- Protects a lithium-ion pack under a robot's deck from payload screws and dropped hardware, and keeps the pack from sliding fore and aft.
- Datum: pack's centre, on the tray's upper face.
- Pack: 131 mm across, 75 mm fore and aft, 23 mm high. Two straps, 1.2 mm thick, run across its top and down its ends.
- Four M3 threaded posts, 28 mm high, at x ±75, y ±30.
- Two 3.6 mm leads leave the middle of the pack's front face, 11.5 mm up.
- Tray 80 mm fore and aft; deck underside 47 mm above it.
- The pack weighs 0.45 kg; ramps of 15° and knocks.
- 500 a year.

A flat plate on the posts would stop screws but not the pack. Folding down the front and rear edges does both jobs in one piece. The skirts stand 0.5 mm off the pack's faces, which makes the lid 79 mm wide, just inside the tray. They stop 2 mm above the tray, so the lid seats on its posts and not on its edges.

The pack pushes with only about 1.1 N on a 15° ramp, but with 88 N in a knock of 20 g. Taken low on a skirt, 25 mm below the top, that is 2200 N mm. Over the pack's 131 mm it bends the sheet to about 45 MPa, and 5052-H32 yields at about 160, so 1.5 mm 5052 is ample. At 500 a year it is laser-cut and folded.

The top lies 5 mm above the pack, clear of the straps. It is 162 mm long to cover the posts. Each skirt has a notch 20 mm wide and 16 mm deep for the leads. With a notch in both, the lid fits either way round. The skirts' outer corners are rounded by 3 mm, since hands pass there. The four corners at the notches' mouths are rounded by 3 mm too, since square ones would stand right beside the leads.

CAD program (CadQuery, mm):

```python
"""Battery lid. Lies upside down on z = 0. The pack's leads leave through either notch"""

import cadquery as cq

M3_HOLE = 3.4
LID_T, LID_CORNER = 1.5, 3
BATTERY = (131, 75, 23)
BATTERY_PLAY = 0.5
BATTERY_POST_L, BATTERY_POSTS = 28, [(x, y) for x in (-75, 75) for y in (-30, 30)]
SKIRT_GAP, SKIRT_NOTCH = 2, (20, 16)
BATTERY_LID_L, BATTERY_LID_W, BATTERY_LID_H = 162, BATTERY[1] + 2 * (BATTERY_PLAY + LID_T), LID_T + BATTERY_POST_L - SKIRT_GAP


def fold(rear, front, height, thickness):
    """The section of a sheet that lies on the first axis from rear to front and has both ends folded up, at a radius of its thickness."""
    t = thickness
    return (
        cq.Workplane("YZ")
        .moveTo(rear, height)
        .lineTo(rear, 2 * t)
        .tangentArcPoint((2 * t, -2 * t))
        .lineTo(front - 2 * t, 0)
        .tangentArcPoint((2 * t, 2 * t))
        .lineTo(front, height)
        .lineTo(front - t, height)
        .lineTo(front - t, 2 * t)
        .tangentArcPoint((-t, -t))
        .lineTo(rear + 2 * t, t)
        .tangentArcPoint((-t, t))
        .lineTo(rear + t, height)
        .close()
    )


notch = (
    cq.Workplane("XY")
    .box(SKIRT_NOTCH[0], BATTERY_LID_W, 2 * SKIRT_NOTCH[1])
    .edges("|Y")
    .fillet(LID_CORNER)
    .translate((0, 0, BATTERY_LID_H))
)

lid = (
    fold(-BATTERY_LID_W / 2, BATTERY_LID_W / 2, BATTERY_LID_H, LID_T)
    .extrude(BATTERY_LID_L / 2, both=True)
    .cut(notch)
    .faces(">Z")
    .edges("|Y")
    .fillet(LID_CORNER)  # the skirts' outer corners and the notches' mouths
)
posts = cq.Workplane("XY").pushPoints(BATTERY_POSTS).circle(M3_HOLE / 2).extrude(LID_T)

result = lid.cut(posts)
```
